A toy claw's gearbox splits in the plane of its axles; this is the upper half, which also houses three motors. From the middle of that plane, 2 mm axles run along y at x = −2 and −13 and along x at y = −3.5. Journals of 5.6 mm run along y at x = 9 and along x at y = 7.5. A hexagonal shaft, 3 mm across its flats, passes through the journals at x = 9 and out through the −y wall. Chain drums on the axle at x = −2 measure 16.4 mm over their flanges and 15.6 mm over one layer of chain, and a second layer must not form. A fixed brake plate, 15 mm across and 1.5 mm thick, sits round the same axle from y = 10.1.

The motors, 20.1 by 15.1 by 25 mm with a 6.1 mm nose, stand nose down 10.8 mm above the plane at (−12.5, 16.4), (16.5, −14) and (−2.5, −17.7). They drop in from above with 6 mm worms fitted, and twist with 2.7 mN m when stalled. A lid closes the top at 39.5 mm. Right under it two limit switches, 12.8 mm long and 5.8 mm high, look out through the +y wall at x = 19.4 and the −y wall at x = −19.4, and a 3.1 mm cable comes in through the +x wall at y = 12. The top has room for 56.8 by 55.6 mm. We build 100,000 yearly.

The piece is two boxes back to back, sharing a 1.5 mm floor: gears below, motors above. In ABS it moulds in one straight pull, with the parting at the top edge.

Ribs hang from the floor to the axles' plane and end in half saddles, 2.15 mm for axles and 5.75 mm for journals. The axles lie in the lower half and this one shuts them in. Further ribs round the drums are bored to 17 mm, which clears the flanges by 0.3 mm and leaves no room for a second layer of chain.

Two dowels of 2.2 mm set the halves on each other, since saddles that disagree would pinch the axles. Three screws hold them.

A 6.2 mm hole under each motor centres its nose and lets the 6 mm worm through, so motors go in after the gears are closed up. A rib 0.1 mm off one flat of each can keeps it from turning. Three tall bosses carry the lid's screws.

The part in FreeCAD (millimetres):

```python
"""Carriage deck."""

from math import cos, pi, radians, sqrt, tan
import FreeCAD as App
import Part
from FreeCAD import Vector

THIN = 1.6
FINE = 0.5  # draft on ribs, bosses and bores
PIN_DRAFT = 0.6
PLAY = 0.2
PILOT_D, PILOT_L = 2.1, 7.5
CLEAR_D = 2.8
BOSS_D = 5.4
HEAD_ROOM_D = 5.4
SWITCH_L = 12.8  # case length
SWITCH_T = 5.8  # case thickness
MODULE = 0.5
WHEEL_Z = 32
PINION_Z = 10
GEAR_Z = 34
FACE, PINION_L, WHEEL_HUB_L = 3, 7, 1.6
WORM_D = 5
WORM_GAP = (WORM_D + MODULE * WHEEL_Z) / 2
GEAR_GAP = MODULE * (PINION_Z + GEAR_Z) / 2
AXLE_D = 2
GEAR_PLAY = 0.15
HEX = 3
JOURNAL_D, JOURNAL_L, GEAR_SHOULDER = 5.6, 1.8, 2.4
DRUM_L = 9
DRUM_GAP = 1
HOIST_HUB_L = 0.3
CLUTCH_H = 0.5
BRAKE_PLATE_D = 15
BRAKE_PLATE_T = 1.5
KEEPER_D = 17  # ribs round the drums leave no room for a second layer of chain
DECK_KEEPERS = (-9, -5.6, -2.2, 1.2, 4.4, 7.5)
CARRIAGE_X, CARRIAGE_Y = 27.6, 27.2
DECK_R = 2.3
DECK_Z, DECK_TOP, LID_Z = 9.3, 10.8, 39.5
LID_CUP = 2.4
WINCH_X = -2
CROSS_X = WINCH_X + GEAR_GAP
STUB_Y = 7.5
X_WHEEL = (WINCH_X, 16.4)
Y_WHEEL = (16.5, STUB_Y - GEAR_GAP)
Z_WHEEL = (WINCH_X - GEAR_GAP, -17.7)
X_MOTOR = (X_WHEEL[0] - WORM_GAP, X_WHEEL[1], 0)  # x, y, turn
Y_MOTOR = (Y_WHEEL[0], Y_WHEEL[1] - WORM_GAP, 90)
Z_MOTOR = (Z_WHEEL[0] + WORM_GAP, Z_WHEEL[1], 180)
MOTORS = [X_MOTOR, Y_MOTOR, Z_MOTOR]
DRUM_Y, DRUM_END = 0.6, DRUM_GAP / 2 + DRUM_L
BRAKE_Y = DRUM_Y + DRUM_END
CASE_SCREWS = [(-23.3, 0), (23.3, -22.9), (23.3, 22.9)]
DOWELS, DOWEL_D, DOWEL_L = [(-20, 23), (14.5, -23)], 2.2, 2.5  # set this half on the lower one
LID_SCREWS = [(-20.5, -10), (2, 21), (20.4, 0.3)]
Y_LIMIT_X = 19.4
WIRE_NOTCH_Y = 12
MOTOR_FLATS = 15.1
MOTOR_BOSS_D = 6.1
ORIGIN, UP = Vector(0, 0, 0), Vector(0, 0, 1)


def lean(height, draft):
    return abs(height) * tan(radians(draft))


def rounded_rectangle(x0, x1, y0, y1, z, r):
    return Part.Wire([
        Part.makeLine(Vector(x0 + r, y0, z), Vector(x1 - r, y0, z)),
        Part.makeCircle(r, Vector(x1 - r, y0 + r, z), UP, 270, 360),
        Part.makeLine(Vector(x1, y0 + r, z), Vector(x1, y1 - r, z)),
        Part.makeCircle(r, Vector(x1 - r, y1 - r, z), UP, 0, 90),
        Part.makeLine(Vector(x1 - r, y1, z), Vector(x0 + r, y1, z)),
        Part.makeCircle(r, Vector(x0 + r, y1 - r, z), UP, 90, 180),
        Part.makeLine(Vector(x0, y1 - r, z), Vector(x0, y0 + r, z)),
        Part.makeCircle(r, Vector(x0 + r, y0 + r, z), UP, 180, 270),
    ])


def pad(x0, x1, y0, y1, z0, z1, draft=0, r=0):
    """A block or pocket with its outline at z0."""
    less = lean(z1 - z0, draft)
    if r:
        start = rounded_rectangle(x0, x1, y0, y1, z0, r)
        end = rounded_rectangle(x0 + less, x1 - less, y0 + less, y1 - less, z1, r - less)
        return Part.makeLoft([start, end], True, True)
    # a wedge narrows along y, so it is drawn lying down and then stood up
    (low, a), (high, b) = sorted([(z0, 0), (z1, less)])
    wedge = Part.makeWedge(x0 + a, low, a - y1, b - y1, x0 + b, x1 - a, high, -y0 - a, -y0 - b, x1 - b)
    return wedge.rotated(ORIGIN, Vector(1, 0, 0), 90)


def rib(x0, x1, y0, y1, root, tip):
    """A drafted rib with its outline at the tip."""
    more = lean(tip - root, FINE)
    return pad(min(x0, x1) - more, max(x0, x1) + more, min(y0, y1) - more, max(y0, y1) + more, root, tip, FINE)


def pegs(points, d, z0, z1, draft=0):
    """Round pegs or holes, d across at z0."""
    height = abs(z1 - z0)
    way = Vector(0, 0, 1 if z1 > z0 else -1)
    if draft:
        return [Part.makeCone(d / 2, d / 2 - lean(height, draft), height, Vector(x, y, z0), way) for x, y in points]
    return [Part.makeCylinder(d / 2, height, Vector(x, y, z0), way) for x, y in points]


def bosses(points, root, tip, d=BOSS_D):
    return pegs(points, d + 2 * lean(tip - root, FINE), root, tip, FINE)


def turned(*profile):
    """Revolves a profile of (radius, height) about the Z axis."""
    outline = Part.makePolygon([Vector(r, 0, z) for r, z in profile + profile[:1]])
    return Part.Face(outline).revolve(ORIGIN, UP, 360)


def pilots(points, mouth, floor, d=PILOT_D):
    """Cored holes with a lead-in."""
    way, r = 1 if floor > mouth else -1, d / 2 + lean(3, PIN_DRAFT)
    hole = turned((0, mouth), (r + 0.3, mouth), (r, mouth + way * 0.3), (r - lean(floor - mouth, PIN_DRAFT), floor), (0, floor))
    return [hole.translated(Vector(x, y, 0)) for x, y in points]


def bore_x(y, d, x0, x1):
    return Part.makeCylinder(d / 2, x1 - x0, Vector(x1, y, 0), Vector(-1, 0, 0))


def bore_y(x, d, y0, y1):
    return Part.makeCylinder(d / 2, y1 - y0, Vector(x, y0, 0), Vector(0, 1, 0))


HUB_END = FACE / 2 + WHEEL_HUB_L + PLAY
PINION_END = FACE / 2 + PINION_L + PLAY
X_GEAR_Y = CARRIAGE_Y - THIN - 0.15 - GEAR_SHOULDER - FACE
Y_GEAR_X = CARRIAGE_X - THIN - 0.15 - GEAR_SHOULDER - FACE
STUB_END = Y_GEAR_X - JOURNAL_L
HOIST_GEAR_Y = DRUM_Y - DRUM_END - CLUTCH_H


def bearing_ribs(root, keepers):
    """The ribs under the floor; each ends in the axles' plane or at the drums' circle."""
    ribs = []
    x, y = Z_WHEEL
    ribs.append(rib(x - 2.5, x + 2.5, y - HUB_END - THIN, y - HUB_END, root, 0))
    ribs.append(rib(x - 2.5, x + 2.5, y + PINION_END, y + PINION_END + THIN, root, 0))
    thrust = HOIST_GEAR_Y - FACE - HOIST_HUB_L - 0.12
    ribs.append(rib(WINCH_X - 6.5, WINCH_X + 4.7, thrust - 1.4, thrust, root, 0))
    for x in keepers:
        tip = sqrt(max((KEEPER_D / 2) ** 2 - (abs(x) - 0.4) ** 2, 0))  # blunt, where the drums' circle would leave a feather edge
        ribs.append(rib(WINCH_X + x - 0.6, WINCH_X + x + 0.6, DRUM_Y - DRUM_END, BRAKE_Y + 1, root, tip))
    x, y = X_WHEEL
    ribs.append(rib(x - BRAKE_PLATE_D / 2 - 1.3, x + BRAKE_PLATE_D / 2 + 1.3, BRAKE_Y + 0.4, y - HUB_END, root, 0))  # also the brake plate's seat
    ribs.append(rib(x - 2, x + 2, y + PINION_END, CARRIAGE_Y - 1, root, 0))
    ribs.append(rib(CROSS_X - 4.5, CROSS_X + 4.5, X_GEAR_Y - PLAY - THIN, X_GEAR_Y - PLAY, root, 0))
    x, y = Y_WHEEL
    ribs.append(rib(x - HUB_END - THIN, x - HUB_END, y - 2.5, y + 2.5, root, 0))
    ribs.append(rib(x + PINION_END, CARRIAGE_X - 1, y - 2, y + 2, root, 0))
    ribs.append(rib(Y_GEAR_X - PLAY - THIN, Y_GEAR_X - PLAY, STUB_Y - 4.5, STUB_Y + 4.5, root, 0))
    ribs.append(rib(STUB_END - PLAY - 1.2, Y_GEAR_X - 1, STUB_Y - 1.5, STUB_Y + 1.5, root, 0))  # end stop of the stub shaft
    return ribs


def bearing_saddles():
    axle, journal = AXLE_D + GEAR_PLAY, JOURNAL_D + GEAR_PLAY
    return [
        bore_y(Z_WHEEL[0], axle, -24, 0),
        bore_y(WINCH_X, axle, -16, CARRIAGE_Y + 1),
        bore_y(WINCH_X, KEEPER_D, HOIST_GEAR_Y, BRAKE_Y + 0.2),
        bore_y(WINCH_X, BRAKE_PLATE_D + 0.1, BRAKE_Y, BRAKE_Y + BRAKE_PLATE_T + 0.1),
        bore_x(Y_WHEEL[1], axle, CROSS_X + 1, CARRIAGE_X + 1),
        bore_y(CROSS_X, journal, X_GEAR_Y - 3, CARRIAGE_Y + 1),
        bore_y(CROSS_X, HEX / cos(pi / 6) + PLAY, -CARRIAGE_Y - 1, 0),
        bore_x(STUB_Y, journal, STUB_END - PLAY, CARRIAGE_X + 1),
    ]


def case_blocks(half, root):
    """Blocks for the case's screws and dowels, grown to the walls."""
    blocks = []
    for x, y in DOWELS:
        t = y / abs(y)
        blocks.append(rib(x - 1.9, x + 1.9, y - 1.9 * t, (CARRIAGE_Y - 1) * t, root, 0))
    for x, y in CASE_SCREWS:
        s, t = x / abs(x), y / abs(y or 1)
        y0, y1 = (y - t * half, t * (CARRIAGE_Y - 1)) if y else (-half, half)
        blocks.append(rib(x - s * half, s * (CARRIAGE_X - 1), y0, y1, root, 0))
    return blocks


x, y = CARRIAGE_X + lean(LID_Z, FINE), CARRIAGE_Y + lean(LID_Z, FINE)
deck = pad(-x, x, -y, y, LID_Z, 0, FINE, DECK_R)
deck = deck.cut(pad(THIN - x, x - THIN, THIN - y, y - THIN, LID_Z, DECK_TOP, FINE, 0.8))
deck = deck.cut(pad(THIN - CARRIAGE_X, CARRIAGE_X - THIN, THIN - CARRIAGE_Y, CARRIAGE_Y - THIN, 0, DECK_Z, FINE, 0.8))
for bearing_rib in bearing_ribs(DECK_Z, DECK_KEEPERS):
    deck = deck.fuse(bearing_rib).removeSplitter()
for saddle in bearing_saddles():
    deck = deck.cut(saddle).removeSplitter()

motor_ribs = []
for (x, y, turn), back in zip(MOTORS, (1.9, 1.3, 1.9)):  # ribs keep the cans from turning
    stop = pad(-4, 4, MOTOR_FLATS / 2 + 0.1, MOTOR_FLATS / 2 + back, DECK_TOP, DECK_TOP + 3)
    place = App.Placement(Vector(x, y, 0), App.Rotation(UP, turn))
    motor_ribs.append(stop.transformed(place.toMatrix()))
deck = deck.fuse(motor_ribs).removeSplitter()
deck = deck.cut(pegs([(x, y) for x, y, turn in MOTORS], MOTOR_BOSS_D + 0.1, DECK_Z, DECK_TOP))

deck = deck.fuse(case_blocks(4, DECK_Z)).removeSplitter()
dowel = turned((0, 0), (DOWEL_D / 2, 0), (DOWEL_D / 2 - lean(DOWEL_L, PIN_DRAFT), 0.4 - DOWEL_L), (DOWEL_D / 2 - 0.4, -DOWEL_L), (0, -DOWEL_L))
deck = deck.fuse([dowel.translated(Vector(x, y, 0)) for x, y in DOWELS]).removeSplitter()
deck = deck.cut(bosses(CASE_SCREWS, DECK_TOP, THIN, HEAD_ROOM_D))
deck = deck.cut(pegs(CASE_SCREWS, CLEAR_D, 0, THIN))

seat = LID_Z - LID_CUP
deck = deck.fuse(bosses(LID_SCREWS, DECK_TOP, seat)).removeSplitter()
deck = deck.cut(pegs(LID_SCREWS, 3.2, DECK_Z, seat - PILOT_L, FINE))
deck = deck.cut(pilots(LID_SCREWS, seat, seat - PILOT_L))

switch = pad(Y_LIMIT_X - SWITCH_L / 2 - 0.25, Y_LIMIT_X + SWITCH_L / 2 + 0.25, CARRIAGE_Y - 3, CARRIAGE_Y + 2, LID_Z, LID_Z - SWITCH_T, FINE)
deck = deck.cut([switch, switch.rotated(ORIGIN, UP, 180)])
deck = deck.cut(pad(CARRIAGE_X - 3, CARRIAGE_X + 2, WIRE_NOTCH_Y - 1.8, WIRE_NOTCH_Y + 1.8, LID_Z, LID_Z - 3.8, FINE))

result = deck.removeSplitter()
Part.show(result)
```
